In a camera gimbal, this arm turns with the vertical pan axis and carries the roll motor, whose axis is horizontal and crosses the pan axis. Datum: the pan axis and the foot of the pan shaft, downward; mm.
- Pan shaft above: foot 16 across, three M2 threads on a 12 circle, 5 mm cable bore.
- Roll motor: 28 across, its axis 44 below the foot. Its base stands 44 from the pan axis and faces away from it, with three M2 threads on a 20 circle and a 5 mm cable bore.
- A 3 m6 pin, parallel to the roll axis and 17.5 to its side, stops the roll; it must stay tight under 3.4 N.
- Cable bundles come down the pan bore, and some go on past the roll motor. Bushes for 6 mm holes protect them.
- It carries 93 g, close to the pan axis, at up to 10 g.
- Salt spray; 120 a year.

Two flat faces at a right angle make this an angle with one bend. It is laser-cut from 2.5 mm 5052-H32, which bends without cracking at an inside radius of 2.5 mm, and then anodised.

The legs are 12 mm wide. They widen to round pads of 20 mm under the pan shaft and 27 mm behind the roll motor. An 8 mm wide ear on the larger pad carries the stop pin, in a hole reamed to 2.98 mm so that every m6 pin is tight.

Three 6 mm holes take the cable bushes: one on each axis, and one in the upright leg 13 mm below the foot, for the bundles that go on outside. That last hole is the weakest place, with 6 mm of width left. At 10 g the load is 9.1 N at 44 mm, which gives 64 MPa there, about a third of the yield.

The model, in build123d:

```python
"""Pan link."""

import math
from build123d import *

M2_CLEAR = 2.4


def polar(r, angle):
    return (r * math.cos(math.radians(angle)), r * math.sin(math.radians(angle)))


DOWEL_SEAT = 2.98  # reamed H7, so that every m6 pin is tight in it
GIMBAL_H = 13
GIMBAL_PCD = 20
GIMBAL_HOLES = [polar(GIMBAL_PCD / 2, a) for a in (60, 180, 300)]
ROLL_FACE = 31
ROLL_SEAT = ROLL_FACE + GIMBAL_H
PAN_FOOT = 44
FOOT_HOLES = [polar(6, a) for a in (60, 180, 300)]
LINK_T, BEND_R, LINK_W, LINK_PAD, LINK_CABLE, LINK_HOLE = 2.5, 2.5, 12, 27, 13, 6
STOP_R = 17.5
PAN_LINK = dict(reach=ROLL_SEAT, drop=PAN_FOOT, pad=20, holes=FOOT_HOLES, lugs=[], ears=[(90, 8)])


def link_leg(length, pad, holes, fingers, cable=False):
    """One leg of a link: its pad at the origin, the bend toward +x. fingers: angle and width of what carries or meets the stop pin."""
    with BuildSketch() as leg:
        Rectangle(length, LINK_W, align=(Align.MIN, Align.CENTER))
        Circle(pad / 2)
        for angle, width in fingers:
            with Locations(polar(STOP_R / 2, angle)):
                SlotCenterToCenter(STOP_R, width, rotation=angle)
        Circle(LINK_HOLE / 2, mode=Mode.SUBTRACT)
        with Locations(*holes):
            Circle(M2_CLEAR / 2, mode=Mode.SUBTRACT)
        if cable:
            with Locations((length + BEND_R + LINK_T - LINK_CABLE, 0)):
                Circle(LINK_HOLE / 2, mode=Mode.SUBTRACT)
    return leg.sketch


def link(reach, drop, pad, holes, lugs, ears):
    """An angle from one motor's output, under z = 0, to the next motor's base, at x = reach."""
    with BuildPart() as angle:
        extrude(link_leg(reach - BEND_R, pad, holes, lugs), LINK_T)
        extrude(Plane(origin=(reach, 0, drop), x_dir=(0, 0, -1), z_dir=(1, 0, 0)) * link_leg(drop - BEND_R - LINK_T, LINK_PAD, GIMBAL_HOLES, ears, True), LINK_T)
        with BuildSketch(Plane.XZ), Locations((reach - BEND_R, BEND_R + LINK_T)):
            Circle(BEND_R + LINK_T)
            Circle(BEND_R, mode=Mode.SUBTRACT)
            Rectangle(10, 10, align=(Align.MIN, Align.MAX), mode=Mode.INTERSECT)
        extrude(amount=LINK_W / 2, both=True)
    return angle.part


with BuildPart() as pan_link:
    add(link(**PAN_LINK))
    with Locations(Plane.YZ.offset(ROLL_SEAT + LINK_T)), Locations((STOP_R, PAN_FOOT)):
        Hole(DOWEL_SEAT / 2, LINK_T)

result = pan_link.part
```
